The removable front panel of a compressor cabinet lets too much noise through its bare steel. It needs a lining.

1. The panel is a shallow pan, 519.6 x 720.6 inside. Lips along both upright edges cover the outer 9 mm of its 522 width and leave 13.6 between themselves and the skin.
2. Measured from the panel's middle (x right, y up, seen from the front), two latches pass through at (-188, 298.5) and (215, 298.5). Each has a nut 27 across flats, which may need retightening with the lining in place.
3. An oil sight glass is read through a 46 hole at (146, -172.5).
4. The air inside is warm and carries a little oil mist.
5. The panel is lifted off at every service, so the lining must stay put.
6. Quantity: 1,500 a year.

Acoustic foam with its own adhesive needs no fasteners through a visible panel. Plain foam, though, has open cells, which would soak up the oil mist and could feed a fire. So I take polyurethane foam of a flame-retardant grade, UL 94 HF-1, with a polyurethane film 0.025 thick on the face toward the machine (z = 0 in the program) to keep the oil out. The adhesive on the other face is acrylic, which stands warmth and oil better than a rubber one. The film costs a little absorption at high frequencies. The cut edges stay open, about a tenth of the film's area, and can still take up some oil; they are looked at when the panel is off for service. At 12 thick the lining fills most of the 13.6 under the lips. I make it 512 wide: the lips leave a mouth of 504, so 4 mm tucks under each and holds the edges if the adhesive ages. The 713 height leaves nearly 4 at top and bottom, so it can be laid in without buckling.

All three holes are 52. That clears the 46 sight hole by 3 all round, so no foam edge shows from straight ahead (from about 14 degrees off, some does), and leaves about 10 around the corners of the latch nuts for a socket. Corners have a radius of 6. A steel-rule die cuts outline and holes in one stroke. How much noise it takes out has to be measured.

The part in build123d (millimetres):

```python
"""Front foam."""

from build123d import *

CUT = Mode.SUBTRACT
DECK_X0 = -535
DECK_Z = 610
FOAM_T = 12  # flame-retardant; oil-proof film on z = 0, toward the machine, and acrylic adhesive on the other face
PANEL_W = 522
PANEL_H = 723
LATCHES = ((-462, 1270), (-59, 1270), (111, 974))  # x, z
SIGHT_X, SIGHT_Z, SIGHT_HOLE = -128, 799, 46


def make_foam(width, height, holes=()):
    with BuildPart() as foam:
        with BuildSketch():
            RectangleRounded(width, height, 6)
            for x, y in holes:
                with Locations((x, y)):
                    Circle(SIGHT_HOLE / 2 + 3, mode=CUT)
        extrude(amount=FOAM_T)
    return foam.part


middle_x, middle_z = DECK_X0 + PANEL_W / 2, DECK_Z + PANEL_H / 2

result = make_foam(PANEL_W - 10, PANEL_H - 10, [(x - middle_x, z - middle_z) for x, z in (*LATCHES[:2], (SIGHT_X, SIGHT_Z))])
```
